- The gear drives the worm that tilts a rotary table's head. It must halve the motor's speed.
- Measure from the outer face of the worm's ball bearing, whose inner ring is 27 mm across.
- Worm end: 18.99 mm across and 21.5 mm long, with a 6 × 6 × 16 key and an M6 thread in its end.
- To set the worm's backlash, worm, bearing and gear are shifted together in the casting: up to 1.5 mm inward, toward the holder at the worm's far end, or 2.5 mm outward. Places here are for the setting between.
- Casting: a 42 mm bore surrounds the first 8 mm. Then an 82 mm room opens, 25 mm deep.
- Motor pinion: 25 teeth, module 1.5, 20 degrees, on an axis 56.25 mm away. Its teeth lie 12 to 24 mm out.
- Torque: 2.4 N m at the motor, also from its brake when power fails. The motor runs at 2,000 rpm.
- Tooth grinding isn't available; a standard module 1.5 hob is.
- Yearly quantity: 300.

Half the speed from a 25-tooth pinion needs 50 teeth. At module 1.5 the tip diameter is 78 mm, which leaves 2 mm all round in the room.

Such a gear can't enter the 42 mm bore in front of the bearing. A 32 mm hub therefore carries the teeth outward, and they start 10 mm from the bearing, 2 mm clear of the room's floor. They are 12 mm wide and overlap the pinion's by 10 mm, or 8.5 mm with the worm set 1.5 mm toward its holder, which also leaves only 0.5 mm to the room's floor. The force is 2.4 / 0.01875 = 128 N, so the root sees at most about 128 / (8.5 × 1.5 × 0.41) = 24 MPa.

The gear is 22 mm long, 0.5 mm more than the worm's end. A washer and screw can then clamp it against the bearing. Its 26 mm boss touches the inner ring alone, and a keyway takes the torque.

31CrMoV9 is turned, broached and hobbed, and the teeth are nitrided. They distort little and stay unground; only the bore is ground.

CAD program (build123d, mm):

```python
"""Tilt gear."""

import math
from build123d import *

PITCH = {3: 0.5, 4: 0.7, 5: 0.8, 6: 1, 8: 1.25, 10: 1.5, 13.16: 1.337, 18: 1.5}
TAP_DRILL = {3: 2.5, 4: 3.3, 5: 4.2, 6: 5, 8: 6.8, 10: 8.5, 13.16: 11.8, 18: 16.5}
EDGE = 0.5
DOWN = (Align.CENTER, Align.CENTER, Align.MAX)


def top(z):
    return Plane.XY.offset(z)


BACK = 72
CYLINDER_END = 57.5
SHAFT_END = 79.5
PRESSURE_ANGLE = 20
SPUR_MODULE, PINION_TEETH, GEAR_TEETH, BACKLASH = 1.5, 25, 50, 0.06
SHAFT_D = 19
KEY = (16, 6, 6)
KEYWAY_TOP = 12.3
GEAR_LENGTH = 22
TEETH_FROM = 10
MOTOR_SEAT = 12
PINION, TILT_GEAR = [([(26, 0, 1), (32, 1, TEETH_FROM), (SPUR_MODULE * (n + 2), TEETH_FROM, GEAR_LENGTH)], [(SHAFT_D, 0, GEAR_LENGTH)]) for n in (PINION_TEETH, GEAR_TEETH)]
CHAMFERS = {(150, CYLINDER_END): (2.5, 152), (152, BACK): (2, 153.5), (70, 64): (2.5, 72), (55, SHAFT_END): (4, 51), (55, 66): (2.5, 53), (70, 10.8): (0.1, 70.2), (74, MOTOR_SEAT): (0.1, 74.2)}


def spots(holes, at=Location(), lift=0):
    """Where a screw's head bears in each hole of a pattern."""
    return [at * holes.plane.location * Pos(u, v, lift - holes.sink[1]) for u, v in holes.points]


def outline(steps, side=1):
    """Points (r, z) along an outside (1) or a bore (-1), with the edges that stand out chamfered."""
    points = []
    for k, (d, a, b) in enumerate(steps):
        for z, way, other in ((a, 1, steps[k - 1:k]), (b, -1, steps[k + 1:k + 2])):
            proud = not other or side * (d - other[0][0]) > 2.5 * EDGE
            length, edge = CHAMFERS.get((round(d), z), (EDGE, d - 2 * side * EDGE))
            points += [(edge / 2, z), (d / 2, z + way * length)][::way] if proud else [(d / 2, z)]
    return list(dict.fromkeys(points))


def turn(outside, inside, grooves=()):
    start, end = outside[0][1], outside[-1][2]
    bore = outline(inside, -1) or [(0, start), (0, end)]
    if bore[-1][1] < end:
        bore[-2:] = [(inside[-1][0] / 2, inside[-1][2]), (0, inside[-1][2]), (0, end)]
    with BuildSketch(Plane.XZ) as section:
        Polygon(*outline(outside), *bore[::-1], align=None)
        for d, a, b in grooves:
            with Locations((d / 2, a)):
                Rectangle(5, b - a, align=Align.MIN, mode=Mode.SUBTRACT)
    revolve(section.sketch.faces(), Axis.Z)


def drill(*patterns):
    for h in patterns:
        with Locations(*spots(h, lift=h.sink[1])):
            Cylinder(h.d / 2, h.depth, align=DOWN, mode=Mode.SUBTRACT)
            if h.kind == "tap":
                Cylinder(TAP_DRILL[h.d] / 2, h.depth + 2 * PITCH[h.d], align=DOWN, mode=Mode.SUBTRACT)
            if h.sink[0]:
                Cylinder(h.sink[0] / 2, h.sink[1], align=DOWN, mode=Mode.SUBTRACT)


def hob(module, teeth, a, b):
    """Involute gaps from z = a to b; a tooth stands on +x."""
    r, pressure = module * teeth / 2, math.radians(PRESSURE_ANGLE)
    base, root = r * math.cos(pressure), r - 1.25 * module

    def flank(radius):
        roll = math.acos(min(base / radius, 1))
        half = math.pi / teeth / 2 + BACKLASH / r / 2 + math.tan(roll) - roll - math.tan(pressure) + pressure
        return radius * math.cos(half), radius * math.sin(half)

    with BuildSketch() as gap:
        with BuildLine():
            side = Spline([flank(r + k * module) for k in (-0.7, -0.4, 0, 0.5, 1.1)])
            Polyline((root, 0), flank(root), side @ 0)
            Line(side @ 1, (r + 2 * module, 0))
            mirror(about=Plane.XZ)
        make_face()
    cutter = extrude(top(a) * gap.sketch, b - a, dir=(0, 0, 1), mode=Mode.PRIVATE)
    with PolarLocations(0, teeth, 180 / teeth):
        add(cutter, mode=Mode.SUBTRACT)


def keyed_gear(steps, teeth, *patterns):
    with BuildPart() as gear:
        turn(*steps)
        hob(SPUR_MODULE, teeth, TEETH_FROM, GEAR_LENGTH)
        Box(KEYWAY_TOP, KEY[1], GEAR_LENGTH, align=(Align.MIN, Align.CENTER, Align.MIN), mode=Mode.SUBTRACT)
        drill(*patterns)
    return gear.part


result = keyed_gear(TILT_GEAR, GEAR_TEETH)
```
